The stand of a mask aligner needs a rail along each side, joining the tops of the front and rear legs. The legs are steel tube, 80 x 80 x 3 mm, 840 mm apart face to face. Two cross rails of the same tube meet the side rail's inner face. Their centre lines lie 80 and 760 mm behind the front leg's rear face, and their tops are level with the legs' tops. They carry the table on rubber isolators.

As worst case, take the whole 450 kg machine resting on two opposite corners: 450 x 9.81 / 2 = 2,200 N at one of these joints. The table hangs 18 mm above the legs' tops and must never touch the rail. The stand works in a clean room at 18 to 24 °C. We need 100 rails a year.

The rail spans 840 mm between two legs and takes 2,200 N from a cross rail close to one end. I saw it from 80 x 80 x 3 mm tube in mild steel S235, the section of its neighbours, and weld it in. Its top is then level with theirs, 18 mm below the table, and the cross rails' ends are covered over their full height. A lower tube would leave part of them open.

Strength does not decide the section. The joint lies 80 mm from the leg, so the bending moment is 2,200 x 80 x 760/840 = 159,000 N mm. On about 22,000 mm³ that gives 7 MPa.

The legs close both ends of the tube. A 5 mm hole in the middle of the underside lets hot air out during welding and in the powder-coating oven. Underneath, it catches no dirt.

The part in FreeCAD (millimetres):

```python
"""Top rail."""

import FreeCAD as App
import Part
from FreeCAD import Vector

DOWN = Vector(0, 0, -1)
ORIGIN = Vector(0, 0, 0)

TABLE_DY = 1000
TUBE, TUBE_WALL, TUBE_CORNER, VENT = 80, 3, 6, 5
SIDE_RAIL = TABLE_DY - 2 * TUBE


def block(width, length, radius):
    """A square bar along Y, centred on the origin, with its long edges rounded."""
    box = Part.makeBox(width, length, width, Vector(-width / 2, -length / 2, -width / 2))
    return box.makeFillet(radius, [e for e in box.Edges if e.BoundBox.YLength > length / 2])


def tube(width, length, wall=TUBE_WALL, corner=TUBE_CORNER):
    """Square tube along Y."""
    return block(width, length, corner).cut(block(width - 2 * wall, length, corner - wall))


rail = tube(TUBE, SIDE_RAIL)
vent = Part.makeCylinder(VENT / 2, TUBE / 2, ORIGIN, DOWN)  # lets the air out in welding

result = rail.cut(vent)
Part.show(result)
```
